A pipe crawler opens its legs with a slider that runs between two plates. Three of these rods guide the slider and tie the plates together.

- The plates' facing sides are 164 mm apart. Each has a socket 3 mm deep for the rod's end.
- The rods stand on a 27 mm radius about the drive screw.
- An M4 screw enters each end on the axis, 8.5 mm deep at one end and 10 mm at the other.
- The slider runs over 101 mm of the rod in dry bushes. Sockets and bushes will be sized to the rod.
- The three share 1 kN of slider thrust and 500 N of tether pull, as tension.
- They also stop the slider turning under 1.2 N m. Sag must stay below 0.05 mm.
- The rods run in open, dirty water.
- 120 a year.

Tension is 1,500 / 3 = 500 N a rod, which is little. Sag rules out a thin rod. The screw's torque puts 1.2 / (3 x 0.027) = 15 N on each rod. At mid-span a 6 mm rod would bend about 0.11 mm; a 10 mm rod bends 0.015 mm. Ten millimetres also leaves 3 mm of metal round an M4 thread.

The length is 164 + 2 x 3 = 170 mm. I use bright 303 stainless bar, since the rod runs bare in water and the bushes need a smooth surface. The lathe only faces it, chamfers the ends 0.5 mm to enter sockets and bushes, and taps them. Both threads are 12.5 mm deep, so either end takes either screw and the rod cannot be fitted the wrong way round. The finish is a thin blackening.

CAD program (build123d, mm):

```python
"""Guide rod."""

from functools import cache
from build123d import *

PITCH = {1.6: 0.35, 2: 0.4, 2.5: 0.45, 3: 0.5, 4: 0.7, 5: 0.8, 8: 1, 16: 1.5, 18: 1}  # M8, M16 and M18 are fine threads
REAR_HUB_AT = 79
REAR_HUB_THICK = 17
GUIDE_D = 10
GUIDE_SINK = 3
GUIDE_TAP = 12.5
END_PLATE_AT = 260
DOWN = (Align.CENTER, Align.CENTER, Align.MAX)
PX = (1, 0, 0)
PY = (0, 1, 0)
PZ = (0, 0, 1)
NZ = (0, 0, -1)


def at(x, y, z, toward=PZ, along=None):
    """A place whose z points toward the given way, and whose x runs along the second."""
    return Location(Plane((x, y, z), x_dir=along or (PY if abs(toward[0]) > 0.99 else PZ if abs(toward[2]) < 1e-6 and toward[0] else PX), z_dir=toward))


def outline(*corners):
    """A closed outline; a corner's third number is its radius, or its chamfer if negative."""
    with BuildSketch() as sketch:
        Polygon(*[c[:2] for c in corners], align=None)
        for x, y, size in [c for c in corners if len(c) > 2]:
            corner = sketch.vertices().sort_by_distance((x, y, 0))[0]
            fillet(corner, size) if size > 0 else chamfer(corner, -size)
    return sketch.sketch


def section(*corners):
    """Half the section of a round piece, as (radius, z)."""
    return Plane.XZ * outline(*corners)


def bore(d, depth):
    Cylinder(d / 2, depth, align=DOWN, mode=Mode.SUBTRACT)


def drilled(d, depth):
    bore(d, depth)
    with Locations((0, 0, -depth)):
        Cone(0, d / 2, 0.3 * d, align=DOWN, mode=Mode.SUBTRACT)


def tapped(d, depth):
    """A blind thread, with its drill's run-out."""
    bore(d, depth)
    drilled(d - PITCH[d], depth + 2 * PITCH[d])


GUIDE_AT = REAR_HUB_AT + REAR_HUB_THICK - GUIDE_SINK
GUIDE_LENGTH = END_PLATE_AT + GUIDE_SINK - GUIDE_AT


@cache
def make_guide_rod():
    with BuildPart() as rod:
        revolve(section((0, 0), (GUIDE_D / 2, 0, -0.5), (GUIDE_D / 2, GUIDE_LENGTH, -0.5), (0, GUIDE_LENGTH)), Axis.Z)
        with Locations(at(0, 0, 0, NZ), at(0, 0, GUIDE_LENGTH)):
            tapped(4, GUIDE_TAP)
    return rod.part


result = make_guide_rod()
```
